Front side rail of a powered roller bed on a cart. Datum: rail face toward the rollers (x 0), bed middle (y 0), deck top (z 0).

- Five fixed roller axles butt the face at z 50, y 0, ±130, ±260, with M8 threads in their ends. Each must shift 3 mm along y for belt tension. Up to 1,260 N down each.
- Load guide on 35 mm spacers: M6 screws at y ±110, ±225, z 111. Takes 1,320 N outward in an emergency stop.
- Sensor leads pass outward at y ±280, z 111.
- Gearmotor plate on the outer face: two M8 at y ±65, z 111. Chain pull 1,110 N.
- Chain guard inside: M5 at y ±59, z 24 and 58.
- Deck: M8 nuts at x 52, y ±65, ±195. Other bolt heads, 16 mm across, at x 20, y ±190 must stay reachable.
- Painted; 200 a year.

The rail has an upright face for axles, guide and motor, and a foot for the deck. One bent angle gives both: 4 mm S235, 590 mm long, leg 126 mm, foot 70 mm.

The guide's push is the worst load. Just above the foot it bends the leg with 1,320 x 107 = 141 N m, or 90 MPa over the full length, before counting the help of the axles that tie it to the opposite rail.

The laser cuts 8.4 mm slots for the axle bolts, with 3 mm of travel. Beyond y ±255 the leg steps down to z 92, so the sensor leads pass over it. The guard's holes are tapped in the rail.

All foot bolts lie between the rollers, within reach of a spanner. Two 20 mm holes open the way to the bolts below. Their edges come within 14 mm of the heel, so they are drilled after bending, which would distort them.

The part in CadQuery (millimetres):

```python
"""Drive rail. Here x 0 is the outer face; the face toward the rollers, the brief's x 0, lies at x 4."""

import cadquery as cq

DECK_Z = 378
CLEAR = {3: 3.4, 4: 4.5, 5: 5.5, 6: 6.6, 8: 9, 10: 11}  # clearance holes, ISO 273
CROSS_X = 390
DECK_BOLT_X = 7
DECK_BOLT_Y = 190
RAIL_ACCESS = 20
ROLLERS = 5
ROLLER_PITCH = 130
ROLLER_Z = 428
ROLLER_YS = [(k - (ROLLERS - 1) / 2) * ROLLER_PITCH for k in range(ROLLERS)]
FRONT_RAIL_X = -403
RAIL_T, RAIL_R, RAIL_Y, RAIL_FOOT, RAIL_STEP, RAIL_Z = 4, 4, 295, 70, (255, 470), 504
RAIL_BOLT_IN, RAIL_BOLTS, RAIL_EYE = (52, 34), (-195, -65, 65, 195), (18, 456)
AXLE_SLOT = (3, 8.4)
GUIDE_Z = 489
GUIDE_SCREWS = (-225, -110, 110, 225)
MOUNT_BOLT_Y = 65
CHAIN_GUARD_SCREWS = [(y, z) for y in (-59, 59) for z in (402, 436)]


def angle_section(foot, leg, t, r, length):
    """A bent angle with its heel at the origin, the foot along x and the leg along z."""
    return (
        cq.Workplane("XZ", origin=(0, length / 2, 0))
        .polyline([(0, 0), (foot, 0), (foot, t), (t, t), (t, leg), (0, leg)])
        .close()
        .extrude(length)
        .edges("|Y").edges(cq.selectors.NearestToPointSelector((0, 0, 0))).fillet(r + t)
        .edges("|Y").edges(cq.selectors.NearestToPointSelector((t, 0, t))).fillet(r)
    )


def bed_rail(bolt_in):
    """The heel lies on the y axis, the foot runs toward the rollers."""
    eye, eye_z = RAIL_EYE
    step_y, step_z = RAIL_STEP
    end_y, top_z = RAIL_Y + 10, RAIL_Z + 10

    foot_holes = (
        cq.Workplane("XY")
        .pushPoints([(RAIL_T + bolt_in, y) for y in RAIL_BOLTS])
        .circle(CLEAR[8] / 2)
        .extrude(RAIL_T)
    )
    steps = (
        cq.Workplane("YZ", origin=(0, 0, -DECK_Z))
        .pushPoints([(s * (step_y + end_y) / 2, (step_z + top_z) / 2) for s in (-1, 1)])
        .rect(end_y - step_y, top_z - step_z)
        .extrude(RAIL_T)
        .edges("|X").fillet(4)
    )
    leg_holes = (
        cq.Workplane("YZ", origin=(0, 0, -DECK_Z))
        .pushPoints([(y, ROLLER_Z) for y in ROLLER_YS])
        .slot2D(sum(AXLE_SLOT), AXLE_SLOT[1])
        .pushPoints([(y, eye_z) for y in ROLLER_YS])
        .circle(eye / 2)
        .pushPoints([(y, GUIDE_Z) for y in GUIDE_SCREWS])
        .circle(CLEAR[6] / 2)
        .extrude(RAIL_T)
    )
    return (
        angle_section(RAIL_FOOT, RAIL_Z - DECK_Z, RAIL_T, RAIL_R, 2 * RAIL_Y)
        .cut(foot_holes)
        .cut(steps)
        .cut(leg_holes)
    )


access_x = DECK_BOLT_X - CROSS_X - FRONT_RAIL_X + RAIL_T
access_holes = (
    cq.Workplane("XY")
    .pushPoints([(access_x, s * DECK_BOLT_Y) for s in (-1, 1)])
    .circle(RAIL_ACCESS / 2)
    .extrude(RAIL_T)
)
cross_holes = (
    cq.Workplane("YZ", origin=(0, 0, -DECK_Z))
    .pushPoints([(s * MOUNT_BOLT_Y, GUIDE_Z) for s in (-1, 1)])
    .circle(CLEAR[8] / 2)
    .pushPoints(CHAIN_GUARD_SCREWS)
    .circle(5 / 2)
    .extrude(RAIL_T)
)

result = bed_rail(RAIL_BOLT_IN[0]).cut(access_holes).cut(cross_holes)
```
